A coil spring on a vertical rod tightens the belt of an oil skimmer. The spring stands between a fixed guide above and this part, which passes its force to the rod.

The part must:
- fit a 17 mm stainless rod and clamp anywhere along it, since it is moved up when the belt has stretched;
- carry the end of a spring 23 mm across, of 1.8 mm wire, pushing with up to 79 N;
- stay clear of belt runs 32 mm from the rod's axis on two sides, with nothing standing out that could catch a hand or the belt;
- be released and fixed again from the side, with a common hand tool;
- resist splashed oil and coolant.

Quantity: 300 a year.

A plain ring turned from 304 bar is enough. Its outside is 27 mm, so the 23 mm spring rests fully on its face with 1.5 mm to spare all round inside the chamfer. That still leaves 5 mm between the rod and the outside, room for an M5 set screw 5 mm long that ends flush.

The bore is 17.03 mm: it slides on the rod by hand and hardly tilts when the screw pushes it to one side. The ring is 10 mm long, with the tapped hole at mid-length. One screw only has to hold 79 N, and loosening it lets the collar move to any height. The edges of both end faces have a 0.5 mm chamfer, which helps the ring onto the rod.

CAD program (OpenSCAD, mm):

```openscad
// Collar.

$fn = 96;

M5 = 5;
EDGE = 0.5;
ROD_D = 17;
COLLAR_D = 27;
COLLAR_L = 10;
COLLAR_BORE = ROD_D + 0.03;
TO_BACK = [-90, 0, 0];
eps = 0.01;

// Half section of the ring, with all four corners chamfered
module ring_profile() {
    ri = COLLAR_BORE / 2;
    ro = COLLAR_D / 2;
    polygon([
        [ri + EDGE, 0],
        [ro - EDGE, 0],
        [ro, EDGE],
        [ro, COLLAR_L - EDGE],
        [ro - EDGE, COLLAR_L],
        [ri + EDGE, COLLAR_L],
        [ri, COLLAR_L - EDGE],
        [ri, EDGE]
    ]);
}

module collar() {
    difference() {
        rotate_extrude() ring_profile();

        // Screw hole, through the back wall only
        translate([0, 0, COLLAR_L / 2])
            rotate(TO_BACK)
                cylinder(d = M5, h = COLLAR_D / 2 + eps);
    }
}

collar();
```
